- A pin that a child pushes in by hand to hold three stacked pieces of a construction toy, and can pull out again.
- The stack: three levels at 8 mm pitch, with 4.9 mm holes in line. Each hole has a counterbore 6.2 mm wide and 0.8 mm deep at both faces, and a 0.3 mm chamfer at the counterbore's floor. Datum: the joint between the first and second levels.
- It must turn stiffly, not rattle.
- Two of the seven in each car stand up from a steering rod instead, held in the first level only. A roller rubs on them and pushes sideways with up to 6.3 N, 12 mm above the datum.
- Use is indoors, with many assemblies. 350,000 a year.

Repeated snapping and a rubbing roller both point to acetal: it springs, and it slides well. At this volume it is injection moulded, with a slide at each end for bore and slit.

From the collar at the datum, one end runs 7.9 mm and the other 15.9 mm. The collar is 5.9 mm wide and fills the counterbores to 0.7 mm each way. Each tip is slit 6.4 mm deep and carries a 5.3 mm lip. The lip closes by 0.2 mm a side through a 4.9 mm hole, which strains the legs about 2%; shorter legs would strain more. Ramps of 28° in and 35° out let a hand work it.

Low ribs to 4.95 mm give the stiff turning, and a slot in the second level lets the shank yield there. As a post it is weakest where the lower slit begins, 1.5 mm below the datum: 6.3 N × 13.5 mm = 85 N·mm, about 14 MPa. That holds only with the slits facing the roller. A quarter turn away, one leg with a section modulus of 1.1 mm³ takes it alone: about 77 MPa, past acetal's yield of some 65 MPa. The building steps must therefore show these two pins with their slits toward the roller.

The gate sits on a flat 0.4 mm deep in the collar, so its mark can't scrape the counterbore.

CAD program (CadQuery, mm):

```python
"""Long pin."""

import cadquery as cq

PITCH = 8
GAP = 0.1  # each piece ends this far inside its modules
GATE_SINK = 0.4  # a gated face lies this far back, where its vestige would meet the next piece
DRAFT = 0.6  # degrees, on the bore only
PIN_D, PIN_BORE, PIN_END = 4.7, 3, PITCH - GAP
PIN_RIB_D, PIN_RIB_W = 4.95, 0.6
COLLAR_D, COLLAR_T = 5.9, 0.7
LIP_D, LIP_W, LIP_AT, LIP_LAND = 5.3, 4.6, 7.25, 0.1
LIP_IN_ANGLE, LIP_OUT_ANGLE = 28, 35  # to the pin's axis
SLIT_W, SLIT_L, PIN_SLOT_L = 1, 6.4, 4.4


def post(diameter, height):
    """An upright cylinder from z = 0."""
    return cq.Workplane("XY").circle(diameter / 2).extrude(height)


def snap_end(modules=1):
    """A pin from its collar at z = 0 to its lips, which spring along x."""
    lip = (modules - 1) * PITCH + LIP_AT

    def crown(z):
        return cq.Workplane("XY", origin=(0, 0, z)).slot2D(LIP_D, LIP_W)

    rib = cq.Workplane("XY").rect(2 * PIN_D, PIN_RIB_W).extrude(lip - 1)
    ribs = (
        rib.rotate((0, 0, 0), (0, 0, 1), 45)
        .union(rib.rotate((0, 0, 0), (0, 0, 1), 135))
        .intersect(post(PIN_RIB_D, lip - 1))
    )
    return (
        post(COLLAR_D, COLLAR_T)
        .union(post(PIN_D, lip - GAP))
        .union(ribs)
        .union(crown(lip).extrude(-0.6, taper=LIP_OUT_ANGLE))
        .union(crown(lip).extrude(LIP_LAND))
        .union(crown(lip + LIP_LAND).extrude(PIN_END - LIP_AT - LIP_LAND, taper=LIP_IN_ANGLE))
    )


def snap_core(modules=1):
    """The bore of a pin end, and its slit with a round root."""
    tip = (modules - 1) * PITCH + PIN_END
    bore = (
        cq.Workplane("XY", origin=(0, 0, tip + 1))
        .circle(PIN_BORE / 2)
        .extrude(-(tip + 1), taper=DRAFT)
    )
    slit = (
        cq.Workplane("XZ")
        .center(0, tip - SLIT_L / 2 + SLIT_W / 2)
        .slot2D(SLIT_L + SLIT_W, SLIT_W, 90)
        .extrude(LIP_D / 2, both=True)
    )
    return bore.union(slit)


def flip(part):
    return part.rotate((0, 0, 0), (1, 0, 0), 180)


def gate_flat():
    """The flat on a pin's collar that keeps the gate's vestige clear of the counterbore."""
    return (
        cq.Workplane("XY")
        .box(COLLAR_D, 2 * COLLAR_D, 2 * COLLAR_T, centered=(False, True, True))
        .translate((COLLAR_D / 2 - GATE_SINK, 0, 0))
    )


modules = 2

pin = (
    snap_end(modules)
    .union(flip(snap_end()))
    .cut(snap_core(modules))
    .cut(flip(snap_core()))
)
if modules > 1:
    slot = (
        cq.Workplane("XZ")
        .center(0, PITCH / 2)
        .slot2D(PIN_SLOT_L, SLIT_W, 90)
        .extrude(PIN_D, both=True)
    )
    pin = pin.cut(slot)

result = pin.cut(gate_flat())
```
